A 7 kg console is carried by a flexible handle on its front wall, and this is the core inside the handle's rubber, 300 a year. Measured from the handle's middle, a fixed 6 mm peg stands out from the wall 111 mm to each side, in a pocket 19 mm wide and 6.7 mm deep that opens at 97 mm and ends at 131. At rest the core should stay within 38 mm of the wall; when lifted it must move out to leave a gloved hand 25 mm across a 90 mm palm, then spring back, and it must hold 280 N pulled straight out from the wall.

The core has to bend at every lift and return, so I take stainless spring steel 301, 0.8 mm thick and 18 mm wide. It is laser-cut flat and rolled to its arch, with no forming tool.

At rest it rises 27 mm between its flat ends, and its outside is 33.4 mm from the wall. Each end has a slot 12.4 x 6.4 mm round the peg, which lets it slide 6 mm inward. Between the pockets a straight strip of this section bends by about 1 mm per newton, so the console's own 70 N easily takes up the slide. The bow then leaves over 30 mm for the hand, by estimate.

After that the slot ends carry the load. At about 25 degrees to the wall each end pulls 140 / sin 25° = 330 N. The section beside a slot is (18 - 6.4) x 0.8 = 9.3 mm², so the stress is 36 MPa. Beyond each slot 7.8 mm of steel remains.

CAD program (CadQuery, mm):

```python
"""Handle strip."""

import math
import cadquery as cq

BLOCK_X = 97
BLOCK_T = 14.5
STRIP_W, STRIP_T, STRIP_END, STRIP_OFF, STRIP_RISE, STRIP_ANGLE = 18, 0.8, 128, 5.6, 27, 23
PEG_X = 14
PEG_D = 6
SLIDE = 6
KNEE_R, MIDDLE_R = 70, 96

slope = STRIP_RISE + 8.3
angle = math.radians(STRIP_ANGLE)
knee = slope / math.tan(angle)


def bends(depth):
    """Ends of the three arcs, from left to right, at a depth below the strip's top face."""
    knee_x = -knee - KNEE_R * math.tan(angle / 2)
    knee_y = -STRIP_OFF - KNEE_R
    middle_y = -STRIP_OFF - slope + MIDDLE_R / math.cos(angle)
    r, m = KNEE_R - depth, MIDDLE_R + depth
    left = [
        (knee_x, knee_y + r),
        (knee_x + r * math.sin(angle), knee_y + r * math.cos(angle)),
        (-m * math.sin(angle), middle_y - m * math.cos(angle)),
    ]
    return left + [(-x, y) for x, y in reversed(left)]


top = bends(0)
bottom = bends(STRIP_T)[::-1]

strip = (
    cq.Workplane("XY")
    .moveTo(-STRIP_END, -STRIP_OFF)
    .lineTo(*top[0])
    .tangentArcPoint(top[1], relative=False)
    .lineTo(*top[2])
    .tangentArcPoint(top[3], relative=False)
    .lineTo(*top[4])
    .tangentArcPoint(top[5], relative=False)
    .lineTo(STRIP_END, -STRIP_OFF)
    .lineTo(STRIP_END, -STRIP_OFF - STRIP_T)
    .lineTo(*bottom[0])
    .tangentArcPoint(bottom[1], relative=False)
    .lineTo(*bottom[2])
    .tangentArcPoint(bottom[3], relative=False)
    .lineTo(*bottom[4])
    .tangentArcPoint(bottom[5], relative=False)
    .lineTo(-STRIP_END, -STRIP_OFF - STRIP_T)
    .close()
    .extrude(STRIP_W / 2, both=True)
)

# the ends slide on the pegs
slots = (
    cq.Workplane("XZ")
    .rarray(2 * (BLOCK_X + PEG_X) + SLIDE, 1, 2, 1)
    .slot2D(SLIDE + PEG_D + 0.4, PEG_D + 0.4)
    .extrude(BLOCK_T)
)

result = strip.cut(slots)
```
